This cover closes the rear end of a 180 mm square servo motor that is hosed down in flour mills (IP67). Heights count from the rear shield's rim face. The shield has a centring spigot of 153.9 mm, 3 mm high. Flange sealant closes the joint between shield and cover, and the plug sockets bring their own O-rings. On the shield stand a brake, 120 mm across and up to 39 mm high, and a resolver, 58 mm across and up to 59 mm, with leads above. Four M5 threads lie at (44, 79) mm from the axis and its quarter turns. Four screw heads, 10 mm across and 6 mm high, lie at (79, 44) and its quarter turns. One flat side takes two plug sockets with 15 mm long threads, M24 × 1.5 and M16 × 1.5, whose bodies are 46 and 26 mm across. The motor's M12 flange screws, on a 200 mm circle at 45°, have 18 mm heads and are tightened from behind, past the cover. The yearly need is 1,500.

At 1,500 a year an iron die pays, so the cover is gravity die-cast in A356 with 1.5° of draft. The rim and its pilot are turned, and the holes are drilled and tapped.

The outside is square and the cavity round, about 148 mm across. This leaves metal where it is needed: about 18 mm behind each socket thread, which takes the 15 mm shanks, and solid corners for four long M5 screws. Their countersunk heads lie flush in the top.

The roof is 6 mm thick and its inside stands 66 mm over the rim, which gives the leads 7 mm above the resolver. The pilot is 154 mm and 4 mm deep over a 3 mm spigot, so the cover closes on its rim and not on the spigot. The rim needs no groove, but the sealant must run unbroken between the pilot and the screw holes, as water can come down past the M5 screws. Four 11 mm pockets clear the shield's screw heads. Each corner has a 22 mm flute, so that a key reaches the flange screws.

CAD program (build123d, mm):

```python
"""Motor cover. Heights count from the motor's front flange face: the rim lies at 188 and the top at 260."""

from collections import namedtuple
from math import asin, atan2, copysign, cos, degrees, hypot, pi, radians, sin, sqrt, tan
from build123d import *

DRAFT = 1.5
Boss = namedtuple("Boss", "x y r")
Bearing = namedtuple("Bearing", "name d outer wide grams")  # C3 clearance where both rings are pressed
Motor = namedtuple("Motor", "size corner circle screw pilot front body rear cover stator bore stack stub key end_screw "
                            "tie tie_at small front_bearing rear_bearing seal brake brake_key socket socket_x lead screws")
Socket = namedtuple("Socket", "thread d long")  # of the body, with its plug on; no two sizes mate
SIGNAL_SOCKET = Socket(16, 26, 46)
MAIN_SOCKET = Socket(24, 46, 76)
MAIN = Motor(180, 34, 200, 12, 114, 24, 146, 18, 72, 156, 112, 110, (32, 78), (10, 8, 56), 12,
             6, (79, 44), 5, Bearing("ball bearing 6208-2RS C3", 40, 80, 18, 370), Bearing("ball bearing 6206-2RS", 30, 62, 16, 200), (40, 55, 7), (120, 36), (8, 7, 22),
             MAIN_SOCKET, (28, -26), 3.6, (35, 45, 80, 40, 45, 40))
COVER_SPIGOT = 3
COVER_WALL = 6
PITCH = {3: 0.5, 4: 0.7, 5: 0.8, 6: 1, 8: 1.25, 10: 1.5, 12: 1.75, 16: 2, 20: 2.5, 24: 3}
CLEAR = {3: 3.4, 4: 4.5, 5: 5.5, 6: 6.6, 8: 9, 10: 11, 12: 13.5, 16: 17.5, 20: 22, 24: 30}
HEAD = {3: 5.5, 4: 7, 5: 8.5, 6: 10, 8: 13, 10: 16, 12: 18, 16: 24, 20: 30, 24: 36}


def polar(r, angle, centre=(0, 0)):
    return centre[0] + r * cos(radians(angle)), centre[1] + r * sin(radians(angle))


def fourfold(x, y):
    return [(x, y), (-y, x), (-x, -y), (y, -x)]


def level(z, at=(0, 0), way=1):
    """A face square to Z that looks up or down."""
    return Plane((*at, z), x_dir=(1, 0, 0), z_dir=(0, 0, way))


QUARTERS = (45, 135, 225, 315)
Bore = namedtuple("Bore", "name plane faced steps")  # faced: diameter of the facing cut; steps: (diameter, depth), H7 where they fit
Spigot = namedtuple("Spigot", "name plane faced d long")  # stands on its shoulder
Land = namedtuple("Land", "name plane inner outer")  # a faced ring
Pad = namedtuple("Pad", "name plane size")  # a faced rectangle
Groove = namedtuple("Groove", "name plane bore cord")  # for an O-ring
Keyway = namedtuple("Keyway", "name plane wide deep long")
Holes = namedtuple("Holes", "name plane points d depth kind pitch", defaults=("drill", None))  # drill, tap, ream or sink
LEAD_IN = 1
GROOVE_WIDE = 1.35
GROOVE_DEEP = 0.78
PAD_CORNER = 10


def motor_levels(motor):
    """Where rear shield, cover, brake and resolver begin, and where the cover ends."""
    shield = motor.front + motor.body
    brake = shield + motor.rear + COVER_SPIGOT
    return shield, shield + motor.rear, brake, brake + motor.brake[1], shield + motor.rear + motor.cover


def tie_points(motor):
    return fourfold(*motor.tie_at)


def cover_points(motor):
    return fourfold(*motor.tie_at[::-1])


def socket_seats(motor):
    """On the cover's drafted side: power, then resolver, thermistor and brake."""
    up = 0.6 * motor.cover
    return [Plane((x, up * tan(radians(DRAFT)) - motor.size / 2, motor_levels(motor)[1] + up), x_dir=(1, 0, 0), z_dir=(0, -1, tan(radians(DRAFT)))) for x in motor.socket_x]


def motor_cover_cuts(motor):
    _, cover, *_, top = motor_levels(motor)
    rim = level(cover, way=-1)
    return [Bore("pilot", rim, 1.4 * motor.size, [(motor.stator - 2, COVER_SPIGOT + 1)]),
            Holes("room for the housing screws", rim, [(x, -y) for x, y in tie_points(motor)], HEAD[motor.tie] + 1, motor.tie + 1),
            Holes("cover screws", level(top), cover_points(motor), motor.small, motor.cover + 1, "sink"),
            *(Holes("socket", seat, [(0, 0)], socket.thread, 28, "tap", 1.5) for seat, socket in zip(socket_seats(motor), (motor.socket, SIGNAL_SOCKET)))]


def tangents(discs):
    """The straight from each disc (x, y, signed radius) to the next."""
    lines = []
    for (x0, y0, r0), (x1, y1, r1) in zip(discs, discs[1:] + discs[:1]):
        way = atan2(y1 - y0, x1 - x0) - asin((r1 - r0) / hypot(x1 - x0, y1 - y0))
        out = Vector(sin(way), -cos(way))
        lines.append((Vector(x0, y0) + out * r0, Vector(x1, y1) + out * r1, way))
    return lines


def outline(points, inset=0):
    """A face of straights and tangent arcs, drawn in by inset."""
    ways = [way for _, _, way in tangents([p if isinstance(p, Boss) else (*p[:2], 0) for p in points])]
    discs, crowns = [], []
    for point, before, after in zip(points, ways[-1:] + ways, ways):
        x, y, r = point
        turn = (after - before) % (2 * pi) if isinstance(point, Boss) else (after - before + pi) % (2 * pi) - pi
        out = Vector(sin(before + turn / 2), -cos(before + turn / 2))
        r = copysign(r, turn)
        centre = Vector(x, y) if isinstance(point, Boss) else Vector(x, y) - out * (r / cos(turn / 2))
        discs.append((centre.X, centre.Y, r - inset))
        crowns.append(centre + out * (r - inset))
    lines, edges = tangents(discs), []
    for crown, before, after in zip(crowns, lines[-1:] + lines, lines):
        edges += [Edge.make_three_point_arc(before[1], crown, after[0]), Edge.make_line(*after[:2])]
    return Face(Wire(edges))


def oblong(x0, x1, y0, y1, r):
    return [(x0, y0, r), (x1, y0, r), (x1, y1, r), (x0, y1, r)]


def panel(size, r, at=(0, 0)):
    return oblong(at[0] - size[0] / 2, at[0] + size[0] / 2, at[1] - size[1] / 2, at[1] + size[1] / 2, r)


def prism(points, z0, z1, plane=Plane.XY, inset=0):
    return Solid.extrude(plane.offset(z0) * outline(points, inset), plane.z_dir * (z1 - z0))


def drum(r, z0, z1, at=(0, 0), plane=Plane.XY):
    return Solid.make_cylinder(r, abs(z1 - z0), Plane(plane.from_local_coords((*at, min(z0, z1))), x_dir=plane.x_dir, z_dir=plane.z_dir))


def slab(points, z0, z1, edge=0, parting=None, inset=0):
    """A cast plate with draft both ways from its parting, and round edges."""
    parting = (z0 + z1) / 2 if parting is None else parting
    with BuildPart() as plate:
        loft([Pos(0, 0, z) * outline(points, inset + abs(z - parting) * tan(radians(DRAFT))) for z in sorted({z0, parting, z1})], ruled=True)
        if edge:
            fillet([e for face in plate.faces().filter_by(Plane.XY) if abs(face.center().Z - parting) > 1 for e in face.edges()], edge)
    return plate.part


def spun(points, plane=Plane.XY):
    """A solid of revolution about the plane's normal, from (radius, height) points."""
    points = [p for p, before in zip(points, points[-1:] + points) if p != before]
    return plane * Solid.revolve(Face(Wire.make_polygon([(r, 0, z) for r, z in points])), 360, Axis.Z)


def sleeve(inner, outer, z0, z1, plane=Plane.XY):
    return spun([(inner / 2, z0), (outer / 2, z0), (outer / 2, z1), (inner / 2, z1)], plane)


def bore_contour(bore):
    """(radius, depth) down a stepped bore; the first step and each that is at least 10 narrower than the one before have a lead-in."""
    points, top, wider = [], 0, None
    for d, depth in bore.steps:
        lead = LEAD_IN if wider is None or wider - d >= 10 else 0
        points += [(d / 2 + lead, top), (d / 2, top + lead), (d / 2, depth)][not lead:]
        top, wider = depth, d
    return points


def drilled(holes):
    """Diameter and full depth of the drill that goes first."""
    if holes.kind == "tap":
        pitch = holes.pitch or PITCH[holes.d]
        return round(holes.d - pitch + 0.001, 1), holes.depth + 2 * pitch
    return {"drill": (holes.d, holes.depth), "ream": (round(holes.d) - 0.3, holes.depth), "sink": (CLEAR.get(holes.d), holes.depth)}[holes.kind]


def hole(holes):
    d, depth = drilled(holes)
    mouth = {"drill": [(d / 2, 0)], "sink": [(1.12 * holes.d, 0), (d / 2, d / 2 - 1.12 * holes.d)]}.get(holes.kind, [(holes.d / 2, 0), (holes.d / 2, -holes.depth), (d / 2, -holes.depth)])
    return spun([(0, 0), *mouth, (d / 2, -depth), (0, -depth - 0.3 * d)])


def machine(cuts):
    """Applies a list of machined features to the part that is being built."""
    for cut in cuts:
        if isinstance(cut, (Bore, Spigot)) and cut.faced:
            add(drum(cut.faced / 2, 0, 3, plane=cut.plane), mode=Mode.SUBTRACT)
        if isinstance(cut, Spigot):
            add(spun([(0, 0), (cut.d / 2, 0), (cut.d / 2, cut.long - LEAD_IN), (cut.d / 2 - LEAD_IN, cut.long), (0, cut.long)], cut.plane))
        elif isinstance(cut, Bore) and cut.steps:
            add(spun([(0, 0), *((r, -depth) for r, depth in bore_contour(cut)), (0, -cut.steps[-1][1])], cut.plane), mode=Mode.SUBTRACT)
        elif isinstance(cut, Land):
            add(sleeve(cut.inner, cut.outer, 0, 3, cut.plane), mode=Mode.SUBTRACT)
        elif isinstance(cut, Pad):
            add(prism(panel(cut.size, PAD_CORNER), 0, 3, cut.plane), mode=Mode.SUBTRACT)
        elif isinstance(cut, Groove):
            add(sleeve(cut.bore + 2 * cut.cord * (1 - GROOVE_WIDE), cut.bore + 2 * cut.cord, -cut.cord * GROOVE_DEEP, 0, cut.plane), mode=Mode.SUBTRACT)
        elif isinstance(cut, Keyway):
            add(prism([Boss(way * (cut.long - cut.wide) / 2, 0, cut.wide / 2) for way in (-1, 1)], -cut.deep, 0, cut.plane), mode=Mode.SUBTRACT)
        elif isinstance(cut, Holes):
            add([place * hole(cut) for place in spots(cut.plane, cut.points)], mode=Mode.SUBTRACT)


def spots(face, points=((0, 0),), lift=0):
    """Places on a face, which is a plane or a location."""
    return [(face.location if isinstance(face, Plane) else face) * Pos(x, y, lift) for x, y in points]


def motor_outline(motor):
    """A square with bevelled corners, each fluted for a flange screw."""
    bevel, flute = (motor.size - motor.corner) / sqrt(2), HEAD[motor.screw] / 2 + 2
    half = [(bevel, motor.corner / sqrt(2), 4.2), (bevel, flute, 4.2), (motor.circle / 2 - flute, flute, flute - 1.5)]
    corner = [(a, -b, r) for a, b, r in half] + half[::-1]
    return [(*polar(hypot(a, b), quarter + degrees(atan2(b, a))), r) for quarter in QUARTERS for a, b, r in corner]


def motor_cover_skin(motor):
    _, cover, *_, top = motor_levels(motor)
    with BuildPart() as skin:
        add(slab(motor_outline(motor), cover, top, 2, cover))
        add(spun([(0, cover), (motor.stator / 2 - 4, cover), (motor.stator / 2 - 6, top - COVER_WALL - 3), (motor.stator / 2 - 9, top - COVER_WALL), (0, top - COVER_WALL)]), mode=Mode.SUBTRACT)
    return skin.part


motor = MAIN
skin = motor_cover_skin(motor)
core = None
cuts = motor_cover_cuts(motor)

with BuildPart() as piece:
    add(skin)
    if core:
        add(core, mode=Mode.SUBTRACT)
    machine(cuts)

result = piece.part
```
